Over the left battery of a driverless forklift goes a removable hood, and this part is its long outer skin, to which a rear and a front end plate are welded. Measured outward from the truck's centreline and up from the ground, the battery fills 478 to 782 and is 850 high with terminals to 868; the body's side skin has its inner face at 940 and its top at 510, and a ledge at 1,172 high, from 402 to 470, carries the upper edge beside a deck that ends at 427. The end plates stand 14 and 548 mm forward of the outside of the body's rear skin, the front one leaning back by 32° above 900. Outward of 800 the rear one turns forward at 45°, along the body's cut-off corner, and so meets the hood's outermost face 153 mm from that skin. People brush past it and lean on it, and it must lift straight off; 150 a year.

Without press tools, a cover this shape has to come from one flat strip. I use 2 mm DC01, laser-cut and folded four times into five flats, which also stiffen it.

From the bottom, an upright band hangs 2 mm inside the body's side skin and 15 mm below its top, so knocks meet the thick skin first. A slope then leans in past the battery's corner with about 23 mm to spare. The shoulder lies at 900 high, with 48 mm of air above the battery. A steep flank climbs to the ledge, and a lip rests on it, held by two M6 screws.

The shoulder's outer edge is rolled to a 40 mm radius, because that is where people lean; the other folds are tight. Each flat is cut to its own length to meet the end plates. Nothing hooks under the battery, so the hood lifts straight up.

CAD program (build123d, mm):

```python
"""Left hood."""

from math import atan2, degrees, dist, radians, sqrt, tan
from build123d import *

X, Y, Z = Vector(1, 0, 0), Vector(0, 1, 0), Vector(0, 0, 1)
CUT = Mode.SUBTRACT
CLEAR = {3: 3.4, 4: 4.5, 5: 5.5, 6: 6.6, 8: 9, 10: 11, 12: 13.5, 16: 17.5}
edge_break = 0.3
body_y = 570
wall_t = 20
bulkhead_y = body_y - wall_t
skin_t, skin_r, skin_back, top_z = 2, 3, 12, 1180
skin_front = bulkhead_y - skin_t
hood_z, shoulder_z, door_half, deck_t, deck_y = 495, 900, 425, 8, 376
deck_z = top_z - deck_t
wing_x, shoulder_r = 800, 40  # where the hood's rear corner is cut off; the blend of its shoulder, outside
hood_line = [(938, hood_z), (938, 580), (786, shoulder_z), (575, shoulder_z), (475, deck_z + skin_t), (door_half + 3, deck_z + skin_t)]
hood_ease = [(0, 0), (0, 0), (0, 0), (0, 1.8), (0, 0.2), (0, 0.2)]  # relief at each fold, rear and front
hood_screw_x = 452
top_screws = (60, 330)


def at(point, way=Z):
    """A place whose z axis points along way."""
    return Plane(point, z_dir=way).location


def boss(d, points, way, length, mode=Mode.ADD):
    with Locations(*(at(p, way) for p in points)):
        Cylinder(d / 2, length, align=(Align.CENTER, Align.CENTER, Align.MIN), mode=mode)


def hole(d, points, way, depth):
    boss(d, points, way, depth, CUT)


def flat(plane, t, *corners, shoulder=None):
    """One flat of a sheet, t thick above its plane; a corner named as shoulder follows the hood's blend."""
    with BuildSketch(plane) as face:
        Polygon(*corners, align=None)
        if shoulder:
            fillet(face.vertices().sort_by_distance(shoulder)[0], shoulder_r)
    extrude(face.sketch, t, dir=plane.z_dir)


def bend(plane, a, b, angle, r, t):
    """Bends the sheet along its edge a to b, up or (negative) down. Gives the plane of the next flat, which lies left of that edge."""
    a, b = plane.from_local_coords(a), plane.from_local_coords(b)
    along, up = (b - a).normalized(), plane.z_dir
    axis = Axis(a + up * (r + t if angle > 0 else -r), along if angle > 0 else -along)
    revolve(Face(Wire.make_polygon([a, b, b + up * t, a + up * t])), axis, abs(angle))
    turn = Axis((0, 0, 0), axis.direction)
    start = a + along * (plane.origin - a).dot(along)
    return Plane(axis.position + (start - axis.position).rotate(turn, abs(angle)), along, up.rotate(turn, abs(angle)))


def setback(angle, r):
    return r * tan(radians(abs(angle)) / 2)


tower_back = skin_back + skin_t
lean = degrees(atan2(bulkhead_y - deck_y - skin_t, hood_line[-1][1] - shoulder_z))


def make_right_hood(dressed=True):
    """Band, slope, shoulder, flank and lip of the hood, folded from one strip."""
    ways = [degrees(atan2(b[1] - a[1], b[0] - a[0])) for a, b in zip(hood_line, hood_line[1:])]
    turns = [0, *(a - b for a, b in zip(ways, ways[1:])), 0]
    radii = [shoulder_r - skin_t if corner == hood_line[2] else skin_r for corner in hood_line]
    backs = [setback(turn, r + skin_t * (turn < 0)) for turn, r in zip(turns, radii)]
    spans = [(max(tower_back, x - wing_x + skin_back + skin_t * sqrt(2)) + rear, skin_front - max(0, z - shoulder_z) * tan(radians(lean)) - front)
             for (x, z), (rear, front) in zip(hood_line, hood_ease)]
    plane = Plane((hood_line[0][0] - skin_t, 0, hood_z), Y, X)
    with BuildPart() as hood:
        for k, turn in enumerate(turns[1:]):
            length = dist(hood_line[k], hood_line[k + 1]) - backs[k] - backs[k + 1]
            y0, y1 = spans[k:k + 2]
            flat(plane, skin_t, (y0[0], 0), (y0[1], 0), (y1[1], length), (y1[0], length))
            if turn:
                plane = bend(plane, (y1[0], length), (y1[1], length), turn, radii[k + 1], skin_t)
        hole(CLEAR[6], [(hood_screw_x, y, deck_z) for y in top_screws], Z, skin_t)
        if dressed:  # its foot and its lip; the other edges lie in the corner welds
            along = hood.edges().filter_by(Axis.Y)
            chamfer(along.group_by(Axis.Z)[0] + along.group_by(Axis.X)[0], edge_break)
    return hood.part


dressed = True
part = make_right_hood(dressed)

with BuildPart() as twin:
    add(mirror(part, Plane.YZ, mode=Mode.PRIVATE))

result = twin.part
```
